Each wheel of our 3 t beam trolley turns on its own stub axle, fixed to one side plate only. All distances are from that plate's inner face.

The plate is 20 mm thick, with a 35 mm bore that has a 1 mm chamfer inside. Nothing may stand out beyond its outer face. The wheel runs on a 3207-2RS bearing, 35 x 72 x 27, with 1.1 mm corners and an inner ring 47 mm across. It sits from 30 to 57 mm, held on the outer side by a DIN 471 35 x 1.5 ring. The wheel's back bore is 64 mm. A dust cover, 48 mm inside, has its roof at 65 mm.

On an uneven beam one wheel takes 14.7 kN at the bearing's middle, and 1.5 times that in proof. Yearly need: 6,000.

The load acts 43.5 mm from the plate, so the root sees 14.7 kN x 43.5 mm = 639 N m. If the 35 mm spigot took it alone, the stress would be 152 MPa, and 228 in proof. S355 carries that and welds well, which settles the material.

The axle is turned from bar in one piece. A spigot fills the plate's bore and ends flush outside, where it is welded and the bead is dressed flush with the plate. A collar, 44 mm across and 30 long, stands on the inner face, takes a second weld and sets the bearing's position. At 44 it stays within the 47 mm inner ring and clear of the wheel's back bore, which turns round it.

Both root corners have a 1 mm radius, which clears the plate's chamfer and the bearing's corner. The bearing seat is ground to 34.98, a slip fit, because this ring stands still under the load. The ring groove starts at 57, and the axle ends at 62, 3 mm short of the cover.

The model, in CadQuery:

```python
"""Axle. Its collar stands on the plate's inner face; it is welded there, and the spigot ends flush with the outer face."""

import cadquery as cq

PLATE_T = 20
WHEEL_GAP = 8
AXLE_D = 35
BEARING_W = 27
SEAT_Z = 22
COLLAR_D = 44
COLLAR_R = 1
AXLE_END = 5
AXLE_GROOVE_D = 33
AXLE_GROOVE_W = 1.6
COVER_Z = SEAT_Z + BEARING_W
COLLAR_L = WHEEL_GAP + SEAT_Z
AXLE_GROOVE_Z = WHEEL_GAP + COVER_Z
SLIP = 0.04
INNER_SLIP = 0.02
CHAMFER = 1

axle = (
    cq.Workplane("XY")
    .circle(COLLAR_D / 2)
    .extrude(COLLAR_L)
    .faces("<Z")
    .workplane()
    .circle((AXLE_D - SLIP) / 2)
    .extrude(PLATE_T)
    .faces(">Z")
    .workplane()
    .circle((AXLE_D - INNER_SLIP) / 2)
    .extrude(AXLE_GROOVE_Z + AXLE_END - COLLAR_L)
)

# The inner corners at both ends of the collar
axle = (
    axle.edges("%CIRCLE")
    .filter(lambda e: e.radius() < AXLE_D / 2 and -0.01 < e.Center().z < COLLAR_L + 0.01)
    .fillet(COLLAR_R)
)
axle = axle.faces("<Z or >Z").edges().chamfer(CHAMFER)

groove = (
    cq.Workplane("XY", origin=(0, 0, AXLE_GROOVE_Z))
    .circle(COLLAR_D / 2)
    .circle(AXLE_GROOVE_D / 2)
    .extrude(AXLE_GROOVE_W)
)

result = axle.cut(groove)
```
